This plate is the whole frame of a small two-wheel robot car and also carries its circuit. Measured from the middle of the axle line, x forward and y left, it takes M2 screws for two motor clamps at x ±9, y ±32 and 2 mm thread-forming screws for a ball caster, 16.6 mm across, at x 54.7, y ±7.5. The push fork's 4.8 mm pilots enter at x 44.3, y ±16, and pupils' 4.8 mm brick pins at x ±20, y ±32. The card socket's posts stand at x 27.5, y ±27, the headlights at x 36, y ±30, and the servo outlets reach back to x −34.4; lead holes follow the bought parts. The 44 mm tyres have their inner faces at y ±40.5. A hand loads the clamps with 50 N and a wall hit puts 25 N on the fork. We need 20,000 a year.

One plate must be both structure and circuit, so it is a 1.6 mm FR4 board with a routed outline and drilled holes. Between the tyres it is 73.4 mm wide, which leaves 3.8 mm to each tyre. Its wings start at x 25.3, 3.3 mm ahead of the tyres, and span about 93 mm. The nose is an arc of 48 mm radius that ends at x 63.6, just ahead of the caster at 63.0. The tail ends at x −34.7, behind the servo outlets.

The inner corners behind the wings have a 4 mm radius, so that a knock on the fork doesn't start a crack there. The tail corners have 6 mm. Brick and fork holes are 4.9 mm, a close fit on 4.8 mm pins and pilots. The M2 and the thread-forming screws get 2.2 mm. The hand load bends the board between the clamps, so no cut-out narrows it there.

CAD program (CadQuery, mm):

```python
"""Chassis board. The origin is on its underside, 6.6 mm below the middle of the axle line; z is up."""

import math

import cadquery as cq

SIDES = (1, -1)  # left, right
BOARD_T = 1.6
BOARD_REAR, BOARD_W, REAR_R = -34.7, 73.4, 6
NOSE_X, NOSE_R, WING_X, WING_R, WAIST_R = 15.6, 48, 25.3, 3, 4
BRICK_HOLE, BRICK_HOLES_X, BRICK_HOLES_Y = 4.9, 40, 64
M2_CLEAR = 2.2
CLAMP_Y = 32
CLAMP_SCREWS = 18
CASTER_X, CASTER_SCREWS = 54.7, 15
PITCH = 8
FORK_X, FORK_Y = 44.3, 2 * PITCH
CARD_X = 27.5
SOCKET_PEGS = 54
HEADER_PITCH = 2.54
LAMP_X = 36
LAMP_Y = 30
LAMP_PITCH = 1.27
SENSOR_X, SENSOR_Y = 36.8, 10.2
BUS_X, RANGER_X = 37.1, 39.7
SERVO_X, SERVO_Y = -30.6, -16.2
SWITCH_X = -21.6
SWITCH_PITCH = 4.7
RECEIVER_X, RECEIVER_Y = -29.6, 15.8


def row(count, pitch):
    """Evenly spaced places about zero."""
    return [(k - (count - 1) / 2) * pitch for k in range(count)]


MOUNTING_HOLES = {
    BRICK_HOLE: [(x, y) for x in row(2, BRICK_HOLES_X) for y in row(2, BRICK_HOLES_Y)] + [(FORK_X, s * FORK_Y) for s in SIDES],
    M2_CLEAR: [(x, s * CLAMP_Y) for s in SIDES for x in row(2, CLAMP_SCREWS)] + [(CASTER_X, y) for y in row(2, CASTER_SCREWS)],
}
LEAD_HOLES = {
    "socket": (1.8, [(CARD_X, y) for y in row(2, SOCKET_PEGS)]),
    "switch": (1.6, [(SWITCH_X, y) for y in row(3, SWITCH_PITCH)]),
    "servo": (1, [(SERVO_X + x, SERVO_Y + y) for x in row(3, HEADER_PITCH) for y in row(3, HEADER_PITCH)]),
    "bus": (1, [(BUS_X, y) for y in row(4, HEADER_PITCH)]),
    "ranger": (1, [(RANGER_X, y) for y in row(4, HEADER_PITCH)]),
    "receiver": (0.9, [(RECEIVER_X, RECEIVER_Y + y) for y in row(3, HEADER_PITCH)]),
    "lamps": (0.85, [(LAMP_X, s * LAMP_Y + y) for s in SIDES for y in row(4, LAMP_PITCH)]),
    "sensors": (0.8, [(SENSOR_X + x, s * SENSOR_Y + y) for s in SIDES for x in row(2, HEADER_PITCH) for y in row(2, HEADER_PITCH)]),
}


def board_outline():
    wing_y = math.sqrt(NOSE_R**2 - (WING_X - NOSE_X) ** 2)
    return (
        cq.Workplane("XY")
        .moveTo(WING_X, -wing_y)
        .threePointArc((NOSE_X + NOSE_R, 0), (WING_X, wing_y))
        .lineTo(WING_X, BOARD_W / 2)
        .lineTo(BOARD_REAR, BOARD_W / 2)
        .lineTo(BOARD_REAR, -BOARD_W / 2)
        .lineTo(WING_X, -BOARD_W / 2)
        .close()
    )


def at_waist(edge):
    c = edge.Center()
    return abs(c.x - WING_X) < 0.01 and abs(abs(c.y) - BOARD_W / 2) < 0.01


board = board_outline().extrude(BOARD_T)
board = board.edges("|Z").edges("<X").fillet(REAR_R)
board = board.edges("|Z").edges("<Y or >Y").fillet(WING_R)
board = board.edges("|Z").filter(at_waist).fillet(WAIST_R)

for d, places in [*MOUNTING_HOLES.items(), *LEAD_HOLES.values()]:
    board = board.faces(">Z").workplane(origin=(0, 0, BOARD_T)).pushPoints(places).hole(d)

result = board
```
